This panel closes the upper back of a bench-top laboratory analyzer and keeps hands away from mains, laser and high-voltage parts. Take x from the cabinet's centreline, positive to the right as seen from the front, and z from the bench.

- Side panels: rear flanges at x = 325 to 370 on each side, with M4 nuts at x = ±345, z = 275, 515 and 755.
- Edges: the panel below ends at z = 249.5, and the top cover's lip at z = 778.
- Laser exhaust duct: 114.3 mm outside, passing through at x = -185, z = 650.
- Heat-sink fan: 80 mm, inside, centred at x = 170, z = 627. It needs vents.
- Air filter holder: outside, on M3 screws at x = 90 and 250, z = 286. Its window, 140 wide by 112 high, is centred at x = 170, z = 374.

Service staff take the panel off from behind. Its screws must earth it. We need 400 a year.

All the neighbours meet this panel in one plane, so it is a flat blank with no bends: 730 × 527.5 mm, laser-cut from 1.52 mm steel and powder coated. Steel conducts, and toothed washers under the screws bite through the coat to earth it. The blank leaves 0.5 mm to the panel below and to the top cover's lip.

Each vent is a field of thirty 5 mm slots, 110 mm square. It covers the 80 mm fan and fits inside the filter holder's window. A finger cannot pass a 5 mm slot. Two columns of 52 mm slots leave a 6 mm web down the middle, so the 2.5 mm strips between slots are not 110 mm long.

The duct's hole is 117 mm, which leaves about 1.3 mm all round. Six 4.5 mm holes give the M4 screws some play. The two filter screws get 4.2 mm holes for clinch nuts, since 1.52 mm of sheet holds only three turns of an M3 thread and nobody can reach a loose nut inside.

The part in build123d (millimetres):

```python
"""Rear cover."""

import math
from build123d import *

UP, DOWN, FRONT, BACK, LEFT, RIGHT = (0, 0, 1), (0, 0, -1), (0, -1, 0), (0, 1, 0), (-1, 0, 0), (1, 0, 0)
CUT = Mode.SUBTRACT
THIN, SHEET, PANEL, GAUGE, PLATE = 1.21, 1.52, 1.9, 3.04, 4.76  # stock thicknesses
HALF = 370
REAR = 368.5
FLOOR = 72
SILL = 262
WALL, WALL_BACK = 90, 96.35  # the bulkhead's faces
LINER_X, RISER = (-82, 290), 20  # the wet bay's walls, and the laser supply's height over the floor
RAIL_Z = 778
COLUMN_X = -165
REAR_SEAM = 250
BOW_Y = 5200  # the front is bowed about an upright axis here
NOSE = (-162, 341)
SPLIT = -40
WINDOW_X = {-1: (-152, SPLIT - 1), 1: (SPLIT + 1, 284)}
REED_Z = 793
HINGE_X = 360.5
HINGE_Y = -18
HINGE_Z = (440, 722)
BUTTONS = {"Power button": (-300, 153), "Tray button": (-203, 153), "Light key": (335, 223)}
LAMP_Z = (140, 153, 166)
SWITCH_Y = -135
PCB = 1.6
PANEL_HOLES, KEY_HOLES = [(x, y) for x in (-70, 70) for y in (-16, 16)], [(-22, 0), (22, 0)]
CONTROL_HOLES = [(x, y) for x in (-95, 0, 95) for y in (-75, 75)] + [(-95, 0), (95, 0)]
FILTER_X = 170
FILTER_Z = 300
ARRAY_Y, CELL_X, CELL_Z = 40, 53, 447
TIP_X = 125
DECK_X = 172
DECK_Z = 264
CARRIAGE = 42
SCREW_Z = 28
BLOCK_TOP = 58
HOME = 2
TRAVEL = {"Y": 162, "X": 98, "Z": 47, "Pump": 15}
RIDE = HOME + CARRIAGE / 2
BRIDGE_Y, BRIDGE_Z, IDLER_X, LIFT_Y = 222, FLOOR + BLOCK_TOP, 265, 178
LIFT_Z = BRIDGE_Z + PLATE + BLOCK_TOP
PUMP_X = -61
BLOCK_Y = (25, 55)
BLOCK_Z = (412, 469)
VALVE_X = -82
LOWER_Z = (313, 348)
BOTTLE_X = -140
BOTTLE_Z = 280
PIVOT_Z = 360
COIL_Z = 49
SLANT = math.sqrt(0.5)
OVEN_X = (20, 285)
OVEN_Y = 28
SPREADER_Y = 54
SPREADER_BACK = SPREADER_Y + GAUGE
LATCH = (46, 572)
PELTIER = (170, 627)
SINK_Y = 97
FAN_HOLE = 35.75
DISC = 0.6
BENCH_X = (CELL_X - 16, CELL_X + 16)
BENCH_Y = (17, 184)
BEAM_Y = WALL_BACK + 55
LASER_X = -185
LASER_Z = 650
FOLD_OFFSET = 5.5


def at(x, y, z, way=UP, across=None):
    """A place whose z axis points along way."""
    return Plane((x, y, z), x_dir=across or (BACK if way[0] else RIGHT), z_dir=way).location


def grid(xs, ys, zs, way=UP):
    return [at(x, y, z, way) for x in xs for y in ys for z in zs]


def on(bases, places):
    return [base * place for base in bases for place in places]


def sunk(places, depth):
    return on(places, [Pos(0, 0, -depth)])


def front(x):
    """y of the bowed lower front."""
    return BOW_Y - math.sqrt((BOW_Y - NOSE[0]) ** 2 - x * x)


AXES = {"Y": at(0, BRIDGE_Y + RIDE, FLOOR, UP, FRONT), "X": at(DECK_X + RIDE, BRIDGE_Y, BRIDGE_Z + PLATE, UP, LEFT),
        "Z": at(DECK_X, LIFT_Y, 178, FRONT, DOWN), "Pump": at(PUMP_X, WALL, 546, FRONT, DOWN)}
RAILS = {**AXES, "Idler": Pos(IDLER_X, 0) * AXES["Y"]}
RIDERS = {name: place * Pos(RIDE, 0) for name, place in RAILS.items()}
HINGES = {s: [at(s * HINGE_X, HINGE_Y, z, (0, 0, -s), (-s, 0, 0)) for z in HINGE_Z] for s in (-1, 1)}
LEAVES = {s: on([Pos(0, 0, 14)], HINGES[s]) for s in (-1, 1)}
SWITCHES = {name: at(x, SWITCH_Y, z, FRONT) for name, (x, z) in BUTTONS.items()}
PANEL_AT, KEY_AT = at(-251.5, SWITCH_Y + PCB, LAMP_Z[1], FRONT), SWITCHES["Light key"] * Pos(0, 0, -PCB)
CONTROL_AT = at(-230, WALL_BACK + 10, 450, BACK, LEFT)
INLET = at(-120, REAR + SHEET, 170, BACK, LEFT)
SUPPLY, LASER_SUPPLY, HV_MODULE = at(LINER_X[0] - SHEET, 250, 260, LEFT, FRONT), at(-255, 210, FLOOR + RISER), at(215, WALL_BACK, 480, BACK, LEFT)
LASER, SHUTTER = at(LASER_X, WALL_BACK, LASER_Z, BACK), at(3.3, WALL_BACK, LASER_Z, BACK)
EARTHS = [*[at(x, y, FLOOR, UP, way) for x, y, way in ((-200, 340, RIGHT), (-116, 330, FRONT), (-160, 330, FRONT), (318, 170, FRONT), (318, 295, BACK))],
          at(318, WALL_BACK, 150, BACK, DOWN), at(262, WALL_BACK, 562, BACK, LEFT), at(318, REAR - 2, 150, FRONT, DOWN)]
OVEN_EARTH = at(176, SPREADER_BACK, 564, BACK)
ANGLES = grid((-200, 310), [WALL], [FLOOR])
BLOWERS = [at(218, SPREADER_Y, 402, FRONT), at(88, SPREADER_Y, 682, FRONT, UP)]
SINK_AT, CUTOUT, PROBE = at(PELTIER[0], SINK_Y, PELTIER[1], BACK), at(150, SPREADER_BACK, 572, BACK), at(195, SPREADER_BACK, 580, BACK)
BARREL = at(CELL_X, BENCH_Y[1], CELL_Z, BACK)
FOLD = at(CELL_X, BEAM_Y, LASER_Z, (-SLANT, 0, -SLANT))
FOLD_BLOCK = at(CELL_X - FOLD_OFFSET, WALL_BACK, LASER_Z - FOLD_OFFSET)
GLANDS = [at(PUMP_X, ARRAY_Y, BLOCK_Z[1]), at(VALVE_X, ARRAY_Y, LOWER_Z[1])]
BLOCK_PINS = [at(x, BLOCK_Y[0], z, FRONT) for x, z in ((-80, 439), (-36, 429), (-108, 321), (-56, 321))]
TIES = {
    **{name: at(x, WALL_BACK, z, BACK, way) for name, x, z, way in (
        ("s1", -215, 325, DOWN), ("p1", -250, 325, DOWN), ("a1", -183, 310, DOWN), ("a2", -125, 170, DOWN), ("m1", -150, 553, RIGHT),
        ("v1", -116, 385, DOWN), ("o1", -85, 515, RIGHT), ("o2", 0, 566, RIGHT), ("o3", 62, 566, RIGHT), ("o4", 135, 534, RIGHT), ("o5", 292, 490, DOWN),
        ("d1", -80, 468, RIGHT), ("d2", 10, 346, RIGHT), ("d3", 100, 400, UP), ("d4", 270, 370, RIGHT), ("l1", -250, 553, UP), ("l2", -20, 598, RIGHT), ("l3", -20, 735, UP))},
    **{name: at(x, y, z, UP, way) for name, x, y, z, way in (
        ("p2", -250, 10, FLOOR, FRONT), ("p3", -130, -100, FLOOR, RIGHT), ("p4", 80, -100, FLOOR, RIGHT), ("p5", 270, -100, FLOOR, RIGHT),
        ("n1", -138, 262, FLOOR, FRONT), ("y1", -43, 180, FLOOR, BACK), ("a3", -66, 180, FLOOR, BACK), ("b1", -5, 285, BRIDGE_Z + PLATE, FRONT), ("b2", 75, 263, BRIDGE_Z + PLATE, RIGHT),
        ("b3", 135, 286, BRIDGE_Z + PLATE, RIGHT), ("b4", 145, 263, BRIDGE_Z + PLATE, RIGHT), ("z1", 195, 286, LIFT_Z + PLATE, LEFT), ("z2", 148, 215, LIFT_Z + PLATE, FRONT))},
    "u1": at(PANEL - HALF, 235, 400, RIGHT, UP), "u2": at(PANEL - HALF, 190, 400, RIGHT, UP), "k1": at(DECK_X + 12, 224, 278, BACK, DOWN),
}
ANCHORS = {"Floor": ("a3", "n1"), "Bridge": ("b1", "b3"), "Lift bracket": ("z1",)}  # the mounts of the travelling loops and the mains lead are also screwed down
MOTOR_HOLES = grid([-4], (-15.5, 15.5), (SCREW_Z - 15.5, SCREW_Z + 15.5), RIGHT)  # NEMA 17
EAR_HOLES, NUT_HOLES = grid([-5], (-26.5, 26.5), [6]), grid([-17.5], [0], (SCREW_Z - 8, SCREW_Z + 8), LEFT)
RIDER_HOLES, SENSOR_HOLE = grid((-10, 10), (-12.5, 12.5), [BLOCK_TOP]), [at(10, -21, 7.5)]
BRACKET_HOLES, LEAF_HOLES = grid([26.5], [13], (-21, 21), FRONT), grid((22, 35), [-8], [0], BACK)
ANGLE_HOLES = grid((-10, 10), [-25], [GAUGE]) + grid((-10, 10), [-GAUGE], [25], FRONT)
GLAND_HOLES, BLOWER_HOLES = [at(5.5, -5.5, 3), at(-5.5, 5.5, 3)], [at(-23, 14, 15), at(23, -14, 15)]
SUPPLY_HOLES, LASER_SUPPLY_HOLES = grid((-75, 75), (-25, 25), [-SHEET], DOWN), grid((-55, 55), (-100, 100), [2])
LASER_HOLES, HV_HOLES, SHUTTER_HOLES = grid((-130, 130), (-66, 66), [6]), grid((-55, 55), (-25, 25), [2]), grid([0], (-22, 22), [2])
EXHAUST_HOLES = grid((-52.5, 52.5), (-52.5, 52.5), [158 + PANEL])


def rail_holes(travel):
    count = int((CARRIAGE + travel - 12) // 40) + 1
    return [at((CARRIAGE + travel) / 2 + 40 * (i - (count - 1) / 2), 0, 5.5) for i in range(count)]


def far_end(axis):
    return AXES[axis] * Pos(CARRIAGE + TRAVEL[axis] + 10, 0)


FIX = {
    "sides": ("Button screw M4x6", grid((-345, 345), (20, 70, 345), [FLOOR + PANEL])),
    "angles": ("Button screw M4x8", on(ANGLES, ANGLE_HOLES)),
    "liner": ("Button screw M4x6", grid((LINER_X[0] - 11.5, LINER_X[1] + 11.5), (165, 285), [FLOOR + SHEET])),
    **{f"{host} anchors": ("Button screw M3x6", [TIES[name] * Pos(0, 6.3, 1.5) for name in names]) for host, names in ANCHORS.items()},
    "column": ("Button screw M4x12", grid([-335], [-SHEET], (325, 578, 765), FRONT)),
    "post": ("Button screw M4x12", grid([335], [0], (325, 578, 765), FRONT)),
    "pillars": ("Button screw M4x16", grid((-335, 335), [WALL_BACK], (325, 578, 765), BACK)),
    "column back": ("Cap screw M3x10", grid([COLUMN_X - 13], [WALL_BACK], (290, 560, 750), BACK)),
    "top": ("Button screw M4x6", grid((-335, 335), [-SHEET], [REED_Z], FRONT) + grid((-335, 335), [REAR + SHEET], [REED_Z], BACK)),
    "rear panel": ("Button screw M4x6", grid((-345, 345), [REAR + SHEET], (95, 230), BACK)),
    "rear cover": ("Button screw M4x6", grid((-345, 345), [REAR + SHEET], (275, 515, 755), BACK)),
    "filter": ("Button screw M3x6", grid((FILTER_X - 80, FILTER_X + 80), [REAR + SHEET + THIN], [FILTER_Z - 14], BACK)),
    "shelf": ("Button screw M4x6", grid((-290, -180, -50), [WALL - SHEET], [SILL - 32], FRONT)),
    "fascia": ("Button screw M4x8", grid((-350, 350), [PANEL], (100, 190), BACK)),
    "brackets": ("Button screw M4x12", on(HINGES[-1] + HINGES[1], BRACKET_HOLES)),
    **{f"leaves {s}": ("Cap screw M4x12", on(LEAVES[s], LEAF_HOLES)) for s in (-1, 1)},
    **{f"grip {s}": ("Button screw M3x6", [at(x, front(x) + 7, 274, BACK) for x in (WINDOW_X[s][0] + 22, WINDOW_X[s][1] - 22)]) for s in (-1, 1)},
    "switch boards": ("Button screw M3x6", [PANEL_AT * at(x, y, 0, DOWN) for x, y in PANEL_HOLES] + [KEY_AT * at(x, y, 0, DOWN) for x, y in KEY_HOLES]),
    "control board": ("Button screw M3x6", [CONTROL_AT * at(x, y, PCB) for x, y in CONTROL_HOLES]),
    "inlet": ("Button screw M3x8", on([INLET], grid((-20, 20), [0], [3]))),
    "earth": ("Earth stud M4x12", on(EARTHS[:5], [at(0, 0, -PLATE, DOWN)])),
    "bulkhead earth": ("Earth stud M4x12", on(EARTHS[5:7], [at(0, 0, WALL - WALL_BACK, DOWN)])),
    "panel earth": ("Earth stud M4x12", [EARTHS[7] * at(0, 0, -2 - SHEET, DOWN)]),
    "oven earth": ("Button screw M4x6", sunk([OVEN_EARTH], -0.8)),
    "supply": ("Button screw M4x6", on([SUPPLY], SUPPLY_HOLES)),
    "laser supply": ("Button screw M4x8", on([LASER_SUPPLY], LASER_SUPPLY_HOLES)),
    "hv module": ("Button screw M4x8", on([HV_MODULE], HV_HOLES)),
    "laser": ("Cap screw M4x12", on([LASER], LASER_HOLES)),
    "exhaust": ("Cap screw M4x50", on([LASER], EXHAUST_HOLES)),
    "shutter": ("Button screw M4x8", on([SHUTTER], SHUTTER_HOLES)),
    "mirror housing": ("Button screw M4x16", [FOLD_BLOCK * at(11 * s, WALL - WALL_BACK, -11 * s, FRONT) for s in (-1, 1)]),
    "mirror plate": ("Cap screw M3x12", [FOLD * Rot(0, 0, 120 * k) * at(15.5, 0, -2 - PLATE, DOWN) for k in range(3)]),  # they tip and tilt it on its O-ring
    "bench": ("Button screw M4x16", grid((CELL_X - 8, CELL_X + 8), [WALL_BACK + 10], (CELL_Z - 85, CELL_Z + 85), BACK)),
    "bench lid": ("Button screw M3x6", grid([BENCH_X[0] - SHEET], (62, 128), (CELL_Z - 42, CELL_Z + 42), LEFT)),
    "barrel": ("Cap screw M4x12", on([BARREL], grid([0], (-20, 20), [5]))),
    "block covers": ("Cap screw M3x25", grid(OVEN_X[:1], [22], [CELL_Z + z for z in (-69, -50, 50, 69)], LEFT)),
    **{f"{a} rail": ("Cap screw M3x10", on([RAILS[a]], rail_holes(TRAVEL.get(a, TRAVEL["Y"])))) for a in RAILS},
    **{f"{a} motor": ("Cap screw M3x10", on([AXES[a]], MOTOR_HOLES)) for a in AXES},
    **{f"{a} ears": ("Cap screw M4x12", on([AXES[a], far_end(a)], EAR_HOLES)) for a in AXES},
    **{f"{a} sensor": ("Cap screw M3x12", on([AXES[a]], SENSOR_HOLE)) for a in AXES},
    **{f"{a} nut": ("Cap screw M3x10", on([RIDERS[a]], NUT_HOLES)) for a in AXES},
    **{f"{a} rider": ("Cap screw M3x50", sunk(on([RIDERS[a]], RIDER_HOLES), -PLATE)) for a in ("Y", "Idler", "X", "Z")},
    "Pump rider": ("Cap screw M3x45", on([RIDERS["Pump"]], RIDER_HOLES)),
    "deck": ("Cap screw M4x12", grid((DECK_X - 22, DECK_X + 22), (45, 92), [DECK_Z - PLATE], DOWN)),
    "pump gland": ("Cap screw M3x10", on(GLANDS[:1], GLAND_HOLES)),
    "valve gland": ("Cap screw M3x10", on(GLANDS[1:], GLAND_HOLES)),
    "blocks": ("Button screw M4x8", BLOCK_PINS),
    "block pins": ("Button screw M4x12", on(BLOCK_PINS, [at(0, 0, BLOCK_Y[0] - WALL_BACK, DOWN)])),
    "lever post": ("Cap screw M3x12", grid((VALVE_X - 5, VALVE_X + 5), [WALL_BACK], [PIVOT_Z + 16], BACK)),
    "solenoid": ("Button screw M4x10", grid([VALVE_X], [WALL], (PIVOT_Z + COIL_Z - 14, PIVOT_Z + COIL_Z + 14), FRONT)),
    "bottle holder": ("Button screw M4x16", grid((BOTTLE_X - 10, BOTTLE_X + 10), [WALL_BACK], [BOTTLE_Z + 10], BACK)),
    "pump cover": ("Button screw M3x6", grid((-130, -18), [WALL - THIN], (482, 588), FRONT)),
    "tray bracket": ("Button screw M3x6", grid((-28, 2), [WALL - THIN], [372], FRONT)),
    "oven": ("Cap screw M4x12", [at(x, WALL - 6, z, FRONT) for x, z in ((30, 738), (274, 738), (30, 343), (274, 343))]),
    "spreader": ("Button screw M4x8", [at(x, SPREADER_BACK, z, BACK) for x, z in ((254, 420), (254, 660), (160, 727), (96, 500))]),
    "heat block": ("Cap screw M3x10", on([SINK_AT], grid((-15, 15), [0], [SPREADER_Y - SINK_Y], DOWN))),
    "sink": ("Cap screw M4x50", on([SINK_AT], grid((-FAN_HOLE, FAN_HOLE), (-25, 25), [SPREADER_Y - DISC - SINK_Y], DOWN))),  # they clamp the Peltier module, in thermal paste
    "sink fan": ("Cap screw M4x60", on([SINK_AT], grid((-FAN_HOLE, FAN_HOLE), (-FAN_HOLE, FAN_HOLE), [58]))),
    "sensors": ("Button screw M3x6", on([CUTOUT], grid((-12, 12), [0], [1])) + sunk([PROBE], -1)),
    "blowers": ("Cap screw M3x18", on(BLOWERS, BLOWER_HOLES)),
    "fan cover": ("Button screw M3x6", [at(x, OVEN_Y - SHEET, z, FRONT) for x, z in ((46, 668), (98, 725))]),
    "keeper": ("Button screw M3x6", grid([29], [OVEN_Y - SHEET], (LATCH[1] - 12, LATCH[1] + 12), FRONT)),
    "header": ("Thumb screw M3x10", grid((TIP_X - 53, TIP_X + 53), [OVEN_Y - 5], [340], FRONT)),
    "cell door": ("Thumb screw M3x12", [at(CELL_X, BENCH_Y[0] - 8, CELL_Z + 20, FRONT)]),
}
SEATS = {name: places for name, (_, places) in FIX.items()}
CAST_IN = {"fascia": (4, PANEL), "leaves -1": (4, 6), "leaves 1": (4, 6), "deck": (4, PLATE), "spreader": (4, GAUGE), "grip -1": (3, 2.5),
           "grip 1": (3, 2.5), "switch boards": (3, PCB), "fan cover": (3, SHEET), "keeper": (3, SHEET), "header": (3, 5)}
INSERT = {3: 5, 4: 8}
FIX |= {f"{name} inserts": (f"Insert M{m}x{INSERT[m]}", sunk(SEATS[name], depth)) for name, (m, depth) in CAST_IN.items()}
CLINCHED = {"brackets": (4, 5 + PANEL), **dict.fromkeys(("top", "rear panel", "rear cover"), (4, SHEET + PANEL)), "panel earth": (4, SHEET),
            "inlet": (3, 3 + SHEET), "filter": (3, THIN + SHEET), "column back": (3, WALL_BACK - WALL + SHEET)}
CLINCH = {3: 4.2, 4: 5.4}
FIX |= {f"{name} nuts": (f"Clinch nut M{m}", on(SEATS[name], [at(0, 0, -depth, DOWN)])) for name, (m, depth) in CLINCHED.items()}
BONDED, TOOTHED = ("sides", "top", "rear cover", "liner", "oven earth"), 0.5
FIX |= {name: (FIX[name][0], sunk(SEATS[name], -TOOTHED)) for name in BONDED}


def outline(corners):
    """A face through corners (u, v) or (u, v, radius)."""
    with BuildSketch(mode=Mode.PRIVATE) as sketch:
        Polygon(*[c[:2] for c in corners], align=None)
        for u, v, *radius in corners:
            if any(radius):
                fillet(sketch.vertices().sort_by_distance((u, v, 0))[0], *radius)
    return sketch.face()


def slab(plane, shape, span, mode=Mode.ADD):
    """Extrudes a face or list of corners, drawn on a main plane, between two coordinates."""
    way, face = Vector(*map(abs, plane.z_dir)), outline(shape) if isinstance(shape, list) else shape
    extrude(Pos(way * min(span)) * plane.location * face, max(span) - min(span), dir=way, mode=mode)


def oblong(us, vs, r=0):
    return [(us[0], vs[0], r), (us[1], vs[0], r), (us[1], vs[1], r), (us[0], vs[1], r)]


def block(xs, ys, zs, mode=Mode.ADD, r=0):
    slab(Plane.XY, oblong(xs, ys, r), zs, mode)


def rod(places, d, length, mode=Mode.ADD):
    """Cylinders that stand on the places; with a negative length they hang from them."""
    with Locations(*sunk(places, -length / 2)):
        Cylinder(d / 2, abs(length), mode=mode)


def drill(places, d, depth):
    rod(places, d, -depth, CUT)


def seats(*names):
    return [place for name in names for place in SEATS[name]]


with BuildPart() as cover:
    block((-365, 365), (REAR, REAR + SHEET), (REAR_SEAM, RAIL_Z - 0.5))
    with BuildSketch(Plane.XZ.offset(-REAR)):
        with Locations(PELTIER, (FILTER_X, FILTER_Z + 75)):
            with GridLocations(58, 7.5, 2, 15):
                SlotOverall(52, 5)
    extrude(amount=-SHEET, mode=CUT)
    drill([at(LASER_X, REAR, LASER_Z, FRONT)], 117, 3)  # the laser's exhaust passes through
    drill(seats("rear cover"), 4.5, 3)
    drill(seats("filter"), CLINCH[3], 6)

result = cover.part
```
